We need a hand grip for the top of a garden cart's handle. The handle is a steel tube, 25 mm outside with a 1.2 mm wall, cut square. It is straight for 141 mm from its end, then bends. A 6.6 mm cross hole passes through both walls, 20 mm from the end, and is yours to use.

The user pulls back on the grip to tip the cart, with up to 60 N, and then steers with it, often in wet or muddy gloves. It must not slide off or turn, and the hand must not slip down onto the bare tube. It must also close the tube against rain. It stays outdoors, in use from +5 to +40 °C. The customer gets it already fitted, and we fit 20,000 a year without adhesive.

The grip must hold a wet tube without glue, so it is moulded in soft TPE on a core and stretched on. Its 24 mm bore is 1 mm smaller than the tube. Two pips, 1.2 mm high like the tube's wall, drop into the cross hole 20 mm from the end and stop it sliding or turning. They taper from 5.7 mm at the bore to 3.6 mm, so the soft part strips off the core.

The body is 125 mm long and 32 mm across, which leaves a 4 mm wall and covers 121.5 mm of the straight tube. A 45 mm flange at the lower end stops the hand, and a 37 mm pommel does so at the top. The top is closed, 3.5 mm thick, to keep rain out. Five ring grooves 0.8 mm deep and six shallow flutes divide the surface into pads for a gloved hand.

CAD program (OpenSCAD, mm):

```openscad
// Grip; z = 0 is its open lower end, at the flange, and the tube's end comes to z = 121.5, under the closed top.

$fn = 96;

GRIP_L = 125;
GRIP_D = 32;
GRIP_BORE = 24;
GRIP_END = 3.5;
FLANGE_D = 45;
FLANGE_T = 3.5;
POMMEL_D = 37;
// pads beyond the first ring
PAD_FROM = 15;
PAD_PITCH = 24;
PAD_RINGS = 5;
PAD_ROWS = 6;
PAD_GROOVE = 0.8;
PAD_FLUTE_R = 3;
// two pips catch in a cross hole near the tube's end and hold a wet grip
PIP_D = 6;
PIP_H = 1.2;
PIP_BACK = 20;

FILLET = 1.2;
SMALL_FN = 32;  // facets of the small arcs in the profile
eps = 0.01;

outline = [
    [0, 0],
    [FLANGE_D / 2, 0],
    [FLANGE_D / 2, FLANGE_T],
    [GRIP_D / 2, FLANGE_T],
    [GRIP_D / 2, GRIP_L - GRIP_END],
    [POMMEL_D / 2, GRIP_L - GRIP_END],
    [POMMEL_D / 2, GRIP_L],
    [0, GRIP_L],
];

// Both halves of the outline, so that only the corners away from the axis are rounded
module rounded_outline() {
    offset(r = -FILLET, $fn = SMALL_FN)
        offset(delta = FILLET)
            offset(r = FILLET, $fn = SMALL_FN)
                offset(delta = -FILLET)
                    for (m = [0, 1])
                        mirror([m, 0])
                            polygon(outline);
}

module bore() {
    translate([-eps, -eps])
        square([GRIP_BORE / 2 + eps, GRIP_L - GRIP_END + eps]);
}

module grooves() {
    for (k = [0 : PAD_RINGS - 1])
        translate([GRIP_D / 2 + PAD_GROOVE, PAD_FROM + k * PAD_PITCH])
            circle(r = 2 * PAD_GROOVE, $fn = SMALL_FN);
}

module profile() {
    difference() {
        intersection() {
            rounded_outline();
            translate([0, -eps])
                square([FLANGE_D, GRIP_L + 2 * eps]);
        }
        bore();
        grooves();
    }
}

module flutes() {
    for (i = [0 : PAD_ROWS - 1])
        rotate([0, 0, 30 + i * 360 / PAD_ROWS])
            translate([GRIP_D / 2 + PAD_FLUTE_R - 0.75 * PAD_GROOVE, 0, PAD_FROM])
                cylinder(r = PAD_FLUTE_R, h = (PAD_RINGS - 1) * PAD_PITCH);
}

module pips() {
    for (side = [1, -1])
        translate([0, side * (GRIP_BORE / 2 - PIP_H), GRIP_L - GRIP_END - PIP_BACK])
            rotate([-90 * side, 0, 0])
                cylinder(r1 = PIP_D / 2 - PIP_H, r2 = PIP_D / 2, h = PIP_H + 0.2);
}

module grip() {
    difference() {
        rotate_extrude()
            profile();
        flutes();
    }
    pips();
}

grip();
```
